Users of a hand-held stick change three small cells, 35 g together, through an opening in the top of its handle, and need a door that opens without tools and stays shut in a 1 m drop. The opening is 35.6 mm wide. It runs from the outer face of an end wall, 1.3 mm thick, to a fixed panel 55.4 mm away. The panel's underside is level with the opening's edge, and two guides below it stand 14.7 mm apart. The end wall's lower edge is free 7.6 mm below the opening's edge, over a window 9 mm wide where a fingernail can press. A notch in the wall's upper edge, 9 mm wide and 0.9 mm deep, lets the nail lift the door. Behind that wall 2.1 mm of depth is free over a width of 31.7 mm. The cells come within 0.2 mm of the opening's edge, and the contacts at the panel end within 1.3 mm. Yearly need: 100,000.

One ABS moulding does it, with a slide for the barb. The plate is 1.2 mm thick, 35.4 mm wide and 55.1 mm long, flat underneath because the cells leave only 0.2 mm.

At the panel end two tabs, 4 mm wide and 1 mm thick, reach 1.8 mm under the panel and sit between its guides. At the other end two ledges, 2 mm deep, stand inside the wall, so the door can't slide out lengthwise.

Between them hangs a catch 7 mm wide and 1 mm thick. Its barb has a square shoulder under the wall's free edge, which gives cells thrown against the door no slope to cam it open; a nail presses it in through the window. But the cells' pull acts about 0.9 mm outside the leg's middle and bends the leg inward, so friction must keep the barb in place. At 45 N, half of what the cells give at 260 times gravity (a 1 m fall braked evenly over 3.8 mm), the leg bears about 50 MPa just above the barb, where it is only 0.9 mm thick: at or over the yield of ABS. The 1 m drop is therefore unproven and needs a test. Bending a 7.6 mm long leg by about 0.75 mm takes about 7 N. The strain is close to 2%, as much as I would ask of ABS for repeated use, so cycling needs a test. In sharp corners between leg and plate it would peak well above that, so both have a radius of 0.5 mm, half the leg's thickness; a smaller peak remains, which the test must cover too. The wall stands only 0.15 mm from the leg, but its notch leaves room for the outer radius. A 35° ramp lets the door snap shut. Three shallow grooves on top give the thumb a hold.

The part in CadQuery (millimetres):

```python
"""Battery door. Two tabs go between guides under the panel, and the two ledges at the other end inside the end wall. The square barb is freed by pressing it in, with about 7 N.

z points up, and the opening's edge lies at z = 20.8. The end wall's outer face is at y = -39, the panel toward -y."""

from math import radians, tan
import cadquery as cq

DRAFT = 0.6  # degrees, on moulded walls
CASE_W, CASE_FAR = 35.6, -39
CASE_FAR_R, CASE_WALL = 2.5, 1.3
SEAM_Z = 13.2
DOOR_Z, DOOR_T, DOOR_END = 20.8, 1.2, -94.2
DOOR_TAB_X, DOOR_TAB_W, DOOR_TAB_L, DOOR_TAB_T = 5.2, 4, 2, 1
DOOR_LEDGE_H, DOOR_LEDGE_T, DOOR_PLAY = 2, 1, 0.15
CATCH_W, CATCH_T, CATCH_L, CATCH_BARB, CATCH_RAMP = 7, 1, 10, 0.7, 35
CATCH_FILLET = 0.5  # where the catch's leg meets the plate, inside and outside
NAIL_NOTCH_W = 9
DOOR_GROOVES = [(-80, 12), (-83, 8), (-86, 4)]  # thumb grip: y, length
CELL_PITCH = 10.5
BAY_FAR = -43.7
BAY_R = 5.35

top, catch_y, ledge = DOOR_Z + DOOR_T, CASE_FAR - CASE_WALL - DOOR_PLAY, CELL_PITCH + BAY_R - DOOR_PLAY
tip, tip_y, barb_y, barb_z = DOOR_Z - CATCH_L, catch_y - 0.4, catch_y + 0.1 + CATCH_BARB, SEAM_Z - 0.05

part = (
    cq.Workplane("XY", origin=(0, DOOR_END, DOOR_Z))
    .box(CASE_W - 2 * 0.1, CASE_FAR - 0.1 - DOOR_END, DOOR_T, centered=(True, False, False))
    .faces(">Y").edges("|Z").fillet(CASE_FAR_R - 0.1)
    .faces(">Z").edges().chamfer(0.3)
)
for y, length in DOOR_GROOVES:
    groove = cq.Workplane("XY", origin=(0, y, top)).rect(length, 1.1).extrude(-0.25).edges("|Z").fillet(0.5)
    part = part.cut(groove)

tab = [(DOOR_END + 2, DOOR_Z), (DOOR_END, DOOR_Z), (DOOR_END, DOOR_Z - 0.1), (DOOR_END - DOOR_TAB_L, DOOR_Z - 0.1), (DOOR_END - DOOR_TAB_L, DOOR_Z - 0.1 - DOOR_TAB_T), (DOOR_END + 1, DOOR_Z - 0.1 - DOOR_TAB_T)]
for x in (-DOOR_TAB_X, DOOR_TAB_X):
    part = part.union(
        cq.Workplane("YZ", origin=(x, 0, 0))
        .polyline(tab).close().extrude(DOOR_TAB_W / 2, both=True)
        .faces("<Y").edges("|Z").chamfer(0.5)
    )

for s in (-1, 1):
    root, bottom = s * (NAIL_NOTCH_W / 2 + 0.2), DOOR_Z - DOOR_LEDGE_H
    part = part.union(
        cq.Workplane("XZ", origin=(0, catch_y, 0))
        .polyline([(root, DOOR_Z), (s * ledge, DOOR_Z), (s * ledge, bottom + 1), (s * (ledge - 0.8), bottom), (root, bottom)])
        .close().extrude(DOOR_LEDGE_T)
    )

ramp = (barb_y - tip_y) / tan(radians(CATCH_RAMP))
catch = [(catch_y, DOOR_Z), (catch_y, barb_z), (barb_y, barb_z), (barb_y, tip + ramp), (tip_y, tip), (tip_y - 0.25, tip), (catch_y - CATCH_T + 0.1, barb_z), (catch_y - CATCH_T, DOOR_Z)]
# a strip that lies in the plate, so that the leg's two corners can be rounded into it
inner, outer, rise = catch_y - CATCH_T - 2 * CATCH_FILLET, catch_y + 2 * CATCH_FILLET, DOOR_Z + CATCH_FILLET
strip = [(inner, DOOR_Z), (inner, rise), (outer, rise), (outer, DOOR_Z)]
leg = (
    cq.Workplane("YZ")
    .polyline([*catch, *strip]).close().extrude(CATCH_W, both=True)
    .edges(cq.selectors.BoxSelector((-1, catch_y - CATCH_T - 0.1, DOOR_Z - 0.1), (1, catch_y + 0.1, DOOR_Z + 0.1)))
    .fillet(CATCH_FILLET)
)
# the leg's sides narrow toward the tip
tip_half = CATCH_W / 2 - (rise - tip) * tan(radians(DRAFT))
sides = (
    cq.Workplane("XZ")
    .polyline([(-CATCH_W / 2, rise), (-tip_half, tip), (tip_half, tip), (CATCH_W / 2, rise)])
    .close().extrude(-BAY_FAR)
)
part = part.union(leg.intersect(sides))

result = part
```
